Design the support under a lift-out control box in a rover's deck. The box is 81 x 67 mm, lies loose, and must stand with its underside 20 mm below the deck's top without shifting when its keys are pressed or the rover brakes. From the box's middle, x forward, four M3 posts end at that same 20 mm depth, at x -25 and 48.5, y ±55. The deck's own rear supports, 7 mm hexagons, stand at (-38, ±58.5), and a skirt closes the space at x -47. The hull lies 11.5 mm below the box's underside. Two leads of 3.2 mm come up from it on the left side and must follow the box as it is lifted out. Indoors, 500 a year.

The box needs a flat seat and something to stop it sliding, but no fastening, since it lifts out by hand. One sheet of 1.5 mm 5052 does both.

Four tabs, 20 mm wide and 9 mm high, are folded up round the foot of the box. Their inner faces are 81.6 and 67.6 mm apart, 0.3 mm clear of the box's outline on each side, so it drops in easily. The front, left and right tabs each stand in a 23 mm notch that runs out to the tray's edge. The rear tab stands 1.8 mm beyond the edge, and its notch is only 1.2 mm deep. The left notch also lets the two leads up from the hull.

The sheet hangs from the four posts by 3.4 mm holes, with 5.5 mm from each hole's centre to the nearest edge. The rear corners are cut off at a slant, which clears the deck's rear supports by about 3 mm. There is a 30 mm hole in the middle. The tray is laser-cut, bent, tumbled and anodised black.

CAD program (CadQuery, mm):

```python
"""Box tray. x is forward, y to the left, z up. The box's middle lies at x = -95, y = 0, its underside at z = 90 and the deck's top at z = 110."""

import cadquery as cq

HULL_TOP = 78.5
RELIEF = 1.5
CLEAR_M3 = 3.4
THIN = 1.5  # sheet thickness of the tray and of the deck
POST_H = 30
DECK = HULL_TOP + POST_H + THIN
BOX_X = -95
TRAY_POSTS, TRAY_POST_H = [(x, j * 55) for x in (-120, -46.5) for j in (-1, 1)], 20
TRAY_REAR, TRAY_RIM, TRAY_HOLE = -134, 5.5, 30
TAB_W, TAB_H, TAB_PLAY = 20, 9, 0.3  # tabs that guide the foot of the box
TRAY_TOP = DECK - TRAY_POST_H
BOX_L = 81
BOX_W = 67


def folded(reach, t):
    """Strip of folded sheet along x with a tab at each end: reach runs from the box's middle to a tab's outer face, bends have the inside radius t."""
    outside = (
        cq.Workplane("XY", origin=(BOX_X, 0, TRAY_TOP - t))
        .box(2 * reach, TAB_W, TAB_H + t, centered=(True, True, False))
        .edges("|Y and <Z")
        .fillet(2 * t)
    )
    inside = (
        cq.Workplane("XY", origin=(BOX_X, 0, TRAY_TOP))
        .box(2 * (reach - t), TAB_W, TAB_H, centered=(True, True, False))
        .edges("|Y and <Z")
        .fillet(t)
    )
    return outside.cut(inside).edges("|X and >Z").fillet(2)


front = TRAY_POSTS[-1][0] + TRAY_RIM
end, flank = BOX_L / 2 + TAB_PLAY + THIN, BOX_W / 2 + TAB_PLAY + THIN
side, hip = TRAY_POSTS[-1][1] + TRAY_RIM, TRAY_POSTS[0][0] - TRAY_RIM + 1

# the notches that the tabs are folded from
notch_w = TAB_W + 2 * RELIEF
notch_x, notch_y = [reach - 2 * THIN - RELIEF + BOX_W / 2 for reach in (end, flank)]

tray = (
    cq.Workplane("XY", origin=(0, 0, TRAY_TOP))
    .polyline([(front, -side), (front, side), (hip, side), (TRAY_REAR, BOX_W / 2), (TRAY_REAR, -BOX_W / 2), (hip, -side)])
    .close()
    .extrude(-THIN)
    .edges("|Z")
    .fillet(TRAY_RIM)
    .pushPoints([(BOX_X - notch_x, 0), (BOX_X + notch_x, 0)])
    .rect(BOX_W, notch_w)
    .cutBlind(-THIN)
    .pushPoints([(BOX_X, -notch_y), (BOX_X, notch_y)])
    .rect(notch_w, BOX_W)
    .cutBlind(-THIN)
    .pushPoints(TRAY_POSTS)
    .circle(CLEAR_M3 / 2)
    .cutBlind(-THIN)
)

result = (
    tray.union(folded(end, THIN))
    .union(folded(flank, THIN).rotate((BOX_X, 0, 0), (BOX_X, 0, 1), 90))
    .pushPoints([(BOX_X, 0)])
    .circle(TRAY_HOLE / 2)
    .cutBlind(-THIN)
)
```
